Please draw the top half of a palm-sized quadcopter's body. It covers the electronics and steadies four motors. We need 100,000 a year. Datum: craft centre, floor z = 0, tail +y; mm.

- Lower half: seam z = 9.1. Flank distances from the centre plane, at steps of 2.5: sides 10.9/11.1/11.7/12.8/14.6/16.8/19.1/21.4/23.7, ends 12.6/12.7/13.1/13.9/15.2/17.0/19.1/21.4/23.7. Lips at -11, 0, 11 along each flank (none at rear centre): 2.0 long, 0.42 thick, 0.5 high, inset 0.5.
- Motors at ±18.5, ±18.5: 6.0 across, tops z = 13.0 to 13.2. Propellers start at 14.5.
- Guard rings on the seam round the motors: 7.6 across, 1.0 thick, outward struts 2.7 wide.
- Board: top z = 9.1, 0.8 thick, 2.5 holes at ±10.4, ±11.2. Tapping screws 1.4 x 4 come from below, heads seated at 7.35.
- Charge socket on the board, mouth y = 13.1: 4.25 x 3.4, ears 7.65 x 1.0.

Expect indoor falls.

At 100,000 a year this is an injection moulding, in ABS for toughness. It parts at the seam and draws straight up.

The shell follows the given flanks up to a raised X-shaped spine, z = 14.0 at its crown, with a wall of about 1.05.

Each motor gets a round cap. Six crush ribs on a 5.91 circle grip the 6.0 can, so it can't rattle in the 6.05 bore. That bore is drawn straight over its 2.5 of depth; before the tool is cut it needs 0.6° of draft, which opens its mouth to 6.10. The cap's lip starts at 13.25, which clears the longest motor. Its top at 14.2 stays 0.3 under the propeller.

Round the can, a recess of 7.8 takes the guard's ring. It leaves 0.15 above the ring, and three small pips crush by 0.04 to take that up.

Four bosses press on the board with a 3.1 shoulder and locate it with a 2.2 spigot. The 1.1 pilot ends at 12.1, 0.75 beyond the screw's tip.

The rear hood opens 6.0 wide above the socket's ears, and its low sides stop them from lifting more than 0.15.

The part in FreeCAD (millimetres):

```python
"""Upper shell."""

import math
import FreeCAD as App
import Part
from FreeCAD import Vector

ARM = 18.5  # each rotor axis from both centre planes
DIAGONAL = ARM * math.sqrt(2)
SEAM = 9.1  # height of the joint between the shells
CROWN_WALL = 1.05
DRAFT, BORE_DRAFT = math.tan(math.radians(1.5)), math.tan(math.radians(0.6))
STATION = 2.5
SIDE_SEAM = (10.9, 11.1, 11.7, 12.8, 14.6, 16.8, 19.1, 21.4, 23.7)
END_SEAM = (12.6, 12.7, 13.1, 13.9, 15.2, 17.0, 19.1, 21.4, 23.7)
SPINE_EDGE = (5.2, 5.9, 7.6, 9.8, 12.0, 14.4, 16.8, 19.2, 21.6)
CROWN, CROWN_R = 14.0, 140.0
FLANK = ((-0.01, -0.15), (0, 0), (0.03, 0.2), (0.11, 0.42), (0.27, 0.62), (0.55, 0.79), (0.8, 0.87), (0.9, 0.93), (1, 1), (1.12, 1.06))
FLANK_INSIDE = ((-0.03, -0.2), (-0.005, 0), (0.035, 0.2), (0.125, 0.42), (0.3, 0.61), (0.56, 0.75), (0.85, 0.85), (1.05, 0.98), (1.15, 1.1))
LIPS_AT = (-11.0, 0, 11.0)
LIP_L = 2.0
LIP_INSET = 0.5
LIP_H = 0.5
LIP_PLAY = 0.06
HOOD_REAR, HOOD_W, HOOD_TOP, HOOD_RIDGE_W, HOOD_RIDGE_TOP = 13.2, 8.1, 13.0, 5.5, 13.75
PORT_W, PORT_TOP, EAR_ROOM_W, EAR_ROOM_H = 4.8, HOOD_RIDGE_TOP - CROWN_WALL, 8.7, 1.15
CAP_D, CAP_TOP, CAP_HOLE_D = 7.9, 14.2, 3.6
STEP_D, STEP_TOP, FLARE_TOP = 8.8, 11.0, 11.6
COLLAR_D, COLLAR_TOP = 9.7, 10.5
MOTOR_D = 6.0
MOTOR_L = 12.0
MOTOR_BOTTOM, MOTOR_END_PLAY = 1.0, 0.25  # the can stands on its rim; the cap leaves room for one that is 0.2 too long
MOTOR_TOP = MOTOR_BOTTOM + MOTOR_L
POD_BORE, MOTOR_GRIP, GRIP_L = 6.05, 0.09, 2.8  # crush ribs in each cap grip the top of its can
CAP_RIBS = 6
STRUT_T = 1.0
STRUT_ROOT_W = 2.7
EYE_D, EYE_PLAY = 7.6, 0.2  # the guard's ring (its eye), and the play across it in the recess
EYE_LIFT, PIP_D, PIP_CRUSH = 0.15, 0.5, 0.04  # room over each eye, which three pips take up
BOARD_TOP, BOARD_T = SEAM, 0.8
BOARD_Z = BOARD_TOP - BOARD_T
SCREW_X = 10.4
SCREW_Y = 11.2
PILOT_D = 1.1
PILOT_TOP = 12.1
BOSS_D = 3.1
SPIGOT_D = 2.2


def polar(shape, radius, count, start=0):
    """Copies of a shape, moved out along x and spread evenly around the z axis."""
    moved = shape.translated(Vector(radius, 0, 0))
    return [moved.rotated(Vector(0, 0, 0), Vector(0, 0, 1), start + i * 360 / count) for i in range(count)]


def at_pods(shape):
    """Copies at the four rotor axes, each with its x pointing away from the body."""
    return polar(shape, DIAGONAL, 4, 45)


def at_screws(shape):
    return [shape.translated(Vector(x, y, 0)) for x in (-SCREW_X, SCREW_X) for y in (-SCREW_Y, SCREW_Y)]


def arc(start, centre, end):
    """The short arc from start to end."""
    middle = ((start + end) * 0.5 - centre).normalize()
    return Part.Arc(start, centre + middle * (start - centre).Length, end).toShape()


def outline(points, y=0):
    """Edges through (x, z) points in the plane at y; a third number is the radius of that corner."""
    places = [Vector(p[0], y, p[1]) for p in points]
    edges, last = [], places[0]
    for i in range(1, len(points)):
        here = places[i]
        if len(points[i]) == 3:
            radius = points[i][2]
            back = (places[i - 1] - here).normalize()
            ahead = (places[i + 1] - here).normalize()
            half = back.getAngle(ahead) / 2
            start = here + back * (radius / math.tan(half))
            end = here + ahead * (radius / math.tan(half))
            centre = here + (back + ahead).normalize() * (radius / math.sin(half))
            edges += [Part.makeLine(last, start), arc(start, centre, end)]
            last = end
        else:
            edges.append(Part.makeLine(last, here))
            last = here
    return edges


def revolved(edges):
    return Part.Face(Part.Wire(edges)).revolve(Vector(0, 0, 0), Vector(0, 0, 1), 360)


def symmetric_face(half, y):
    """A face in the plane at y, from the outline of its +x half."""
    points = half + [(-p[0],) + p[1:] for p in reversed(half)] + half[:1]
    return Part.Face(Part.Wire(outline(points, y)))


def pin(d, z0, z1, slope=BORE_DRAFT):
    """A drafted round, d across at z0, narrowing toward z1."""
    return Part.makeCone(d / 2, d / 2 - slope * abs(z1 - z0), abs(z1 - z0), Vector(0, 0, z0), Vector(0, 0, z1 - z0))


def crush_ribs(count, end, way):
    """V-ribs in a motor's bore, from its closed end up (1) or down (-1) to their lead-in"""
    crest, root, start = (MOTOR_D - MOTOR_GRIP) / 2, POD_BORE / 2 + 0.1, end + way * GRIP_L
    corners = [(crest, 0), (root, crest - root), (root, root - crest), (crest, 0)]
    section = Part.Face(Part.makePolygon([Vector(x, y, end) for x, y in corners]))
    rib = section.extrude(Vector(0, 0, way * GRIP_L))
    rib = rib.cut(pin(2 * root - 0.1, start, start - way * 0.8, 0.3))
    return polar(rib, 0, count, 180 / count)


def crown_height(x, y):
    return CROWN - CROWN_R + math.sqrt(CROWN_R**2 - x * x - y * y)


def upper_flank(k, seam, wall):
    spine = SPINE_EDGE[k] - wall / 3
    top = crown_height(k * STATION, SPINE_EDGE[k]) - wall
    return [(seam + (spine - seam) * u, SEAM + (top - SEAM) * v) for u, v in (FLANK_INSIDE if wall else FLANK)]


def inset_seam(seams, k, inset):
    """The seam's distance from the centre plane at station k, moved inward square to itself."""
    ahead = min(k + 1, len(seams) - 1)
    slope = (seams[ahead] - seams[abs(k - 1)]) / ((ahead - k + 1) * STATION)
    return seams[k] - inset * math.hypot(1, slope)


def scoop(seams, flank, wall):
    """All that lies outside one flank, on the +y side, lofted along x."""
    last = len(seams) - 1
    sections = []
    for station in range(-last, last + 1):
        k, x = abs(station), station * STATION
        points = [Vector(x, y, z) for y, z in flank(k, inset_seam(seams, k, wall), wall)]
        line = Part.BSplineCurve()
        line.interpolate(points)
        rest = Part.makePolygon([points[-1], Vector(x, DIAGONAL + 1, points[-1].z), Vector(x, DIAGONAL + 1, points[0].z), points[0]])
        sections.append(Part.Wire([line.toShape()] + rest.Edges))
    return Part.makeLoft(sections, True, False, False, 8)


def seam_strips(section, length):
    """A section of (inset, height over the seam), lofted along each flank and cut to short lengths at the lips' places."""
    strips, last = [], len(SIDE_SEAM) - 3
    for seams, start in ((END_SEAM, 0), (SIDE_SEAM, 90)):
        wires = []
        for station in range(-last, last + 1):
            points = [Vector(station * STATION, inset_seam(seams, abs(station), inset), SEAM + height) for inset, height in section]
            wires.append(Part.makePolygon(points + points[:1]))
        strip = Part.makeLoft(wires, True, False, False, 8)
        for x in LIPS_AT:
            piece = strip.common(Part.makeBox(length, 2 * DIAGONAL, CROWN, Vector(x - length / 2, -DIAGONAL, 0)))
            strips += polar(piece, 0, 2, start)
    return strips


def star(blank, flank, wall):
    """A round blank, hollowed to an X by its four flanks."""
    body = blank
    for seams, start in ((END_SEAM, 0), (SIDE_SEAM, 90)):
        for outside in polar(scoop(seams, flank, wall), 0, 2, start):
            body = body.cut(outside)
    return body


def dome(wall):
    """The blank of the upper shell; its top is the spine."""
    rim, base = DIAGONAL - 1, SEAM - wall / 3
    top, edge = CROWN - wall, crown_height(rim, 0) - wall
    spine = Part.Arc(Vector(0, 0, top), Vector(rim / 2, 0, crown_height(rim / 2, 0) - wall), Vector(rim, 0, edge))
    return revolved([spine.toShape()] + outline([(rim, edge), (rim, base), (0, base), (0, top)]))


def motor_cap():
    collar, step, top, flare = COLLAR_D / 2 - 0.03, STEP_D / 2 - 0.03, CAP_D / 2 - 0.02, CAP_D / 2 + 0.03

    # the flare leaves the wall at a tangent and ends at the step
    flare_start, flare_end = Vector(flare, 0, FLARE_TOP), Vector(step, 0, STEP_TOP)
    wall = (flare_start - Vector(top, 0, CAP_TOP)).normalize()
    outward = Vector(-wall.z, 0, wall.x)
    chord = flare_end - flare_start
    flare_r = chord.dot(chord) / (2 * outward.dot(chord))
    flare_centre = flare_start + outward * flare_r

    # the step's rounded edge, between the flare and the step's side
    edge_r = 0.2
    side = (Vector(STEP_D / 2, 0, COLLAR_TOP) - flare_end).normalize()
    inward = Vector(side.z, 0, -side.x)
    offset = flare_end + inward * edge_r - flare_centre
    along = offset.dot(side)
    setback = -along + math.sqrt(along**2 - offset.dot(offset) + (flare_r + edge_r) ** 2)
    edge_centre = flare_end + inward * edge_r + side * setback
    edge_start = flare_centre + (edge_centre - flare_centre) * (flare_r / (flare_r + edge_r))
    edge_end = flare_end + side * setback

    section = outline([(edge_end.x, edge_end.z), (STEP_D / 2, COLLAR_TOP), (collar, COLLAR_TOP, 0.35), (COLLAR_D / 2, SEAM),
                       (0, SEAM), (0, CAP_TOP), (top, CAP_TOP, 0.8), (flare, FLARE_TOP)])
    section += [arc(flare_start, flare_centre, edge_start), arc(edge_start, edge_centre, edge_end)]
    return revolved(section)


def motor_seat():
    """The room in a cap: recess and notch for the guard's eye, lead-in, the ribbed bore for the can, and the shaft opening"""
    recess, ledge, bore, lip = (EYE_D + EYE_PLAY) / 2, SEAM + STRUT_T + EYE_LIFT, POD_BORE / 2, MOTOR_TOP + MOTOR_END_PLAY
    seat = revolved(outline([(0, SEAM - 1), (recess + 0.03, SEAM - 1), (recess, ledge), (bore + 0.25, ledge), (bore, ledge + 0.3),
                             (bore, lip - 0.2), (bore - 0.2, lip), (CAP_HOLE_D / 2 + 0.03, lip),
                             (CAP_HOLE_D / 2, CAP_TOP + 0.5), (0, CAP_TOP + 0.5), (0, SEAM - 1)]))
    ends = []
    for z, inset in ((SEAM - 1, 0), (ledge, (ledge - SEAM + 1) * DRAFT)):
        x, y = 2.4 / 2 - inset, (STRUT_ROOT_W + EYE_PLAY + 0.1) / 2 - inset
        ends.append(Part.makePolygon([Vector(recess + i * x, j * y, z) for i, j in ((-1, -1), (1, -1), (1, 1), (-1, 1), (-1, -1))]))
    notch = Part.makeLoft(ends, True, True)
    seat = seat.fuse(notch).removeSplitter()
    pips = polar(pin(PIP_D, ledge, SEAM + STRUT_T - PIP_CRUSH, 0.7), recess - PIP_D / 2 - 0.05, 3)
    return seat.cut(crush_ribs(CAP_RIBS, lip, -1) + pips)


def hood():
    foot, step, ridge = HOOD_W / 2 + 0.07, HOOD_W / 2 - 0.05, HOOD_RIDGE_W / 2
    half = [(foot, SEAM), (step, HOOD_TOP, 0.4), (ridge + 0.05, HOOD_TOP), (ridge, HOOD_RIDGE_TOP, 0.4)]
    housing = symmetric_face(half, HOOD_REAR + 1).extrude(Vector(0, SPINE_EDGE[0] - 0.5 - HOOD_REAR - 1, 0))
    # the rear wall is drafted too
    behind = [(HOOD_REAR + DRAFT, SEAM - 1), (HOOD_REAR + 2, SEAM - 1), (HOOD_REAR + 2, CAP_TOP),
              (HOOD_REAR - DRAFT * (CAP_TOP - SEAM), CAP_TOP), (HOOD_REAR + DRAFT, SEAM - 1)]
    waste = Part.Face(Part.makePolygon([Vector(-HOOD_W, y, z) for y, z in behind])).extrude(Vector(2 * HOOD_W, 0, 0))
    return housing.cut(waste)


def charge_port():
    """The room under the hood, open to the rear; its low sides hold the socket's ears down"""
    wide, step = HOOD_W / 2 - CROWN_WALL, HOOD_TOP - CROWN_WALL
    half = [(EAR_ROOM_W / 2 + 0.1, SEAM - 1), (EAR_ROOM_W / 2, SEAM + EAR_ROOM_H), (wide + 0.06, SEAM + EAR_ROOM_H), (wide, step, 0.3),
            (PORT_W / 2 + 0.03, step), (PORT_W / 2, PORT_TOP, 0.3)]
    return symmetric_face(half, HOOD_REAR + 0.6).extrude(Vector(0, 3 - HOOD_REAR, 0))


def upper_skin():
    skin = star(dome(0), upper_flank, 0)
    return skin.fuse(at_pods(motor_cap()) + [hood()]).removeSplitter()


def upper_room():
    room = star(dome(CROWN_WALL), upper_flank, CROWN_WALL)
    room = room.cut(at_pods(pin(CAP_D + 0.3, CAP_TOP, SEAM + STRUT_T + EYE_LIFT)))
    room = room.fuse(at_pods(motor_seat())).removeSplitter()
    room = room.fuse(charge_port()).removeSplitter()
    rebate, depth, inside = LIP_INSET - LIP_PLAY, LIP_H + 0.1, CROWN_WALL + 0.5
    strips = seam_strips(((rebate - 0.02, -0.2), (rebate + 0.06, depth), (inside, depth), (inside, -0.2)), LIP_L + 0.4)
    return room.fuse(strips).removeSplitter()


def upper_boss():
    """A screw boss: its shoulder bears on the board and its spigot locates it"""
    top, tip = PILOT_TOP + 0.6, BOARD_Z + 0.15
    return revolved(outline([(PILOT_D / 2 + 0.12, tip), (SPIGOT_D / 2 - 0.15, tip), (SPIGOT_D / 2, tip + 0.3), (SPIGOT_D / 2, BOARD_TOP), (BOSS_D / 2, BOARD_TOP),
                             (BOSS_D / 2 + 0.04, top - 0.5), (BOSS_D / 2 - 0.3, top), (0, top), (0, PILOT_TOP), (PILOT_D / 2 - 0.035, PILOT_TOP),
                             (PILOT_D / 2, tip + 0.3), (PILOT_D / 2 + 0.12, tip)]))


shell = upper_skin().cut(upper_room())
shell = shell.fuse(at_screws(upper_boss())).removeSplitter()

result = shell
Part.show(result)
```
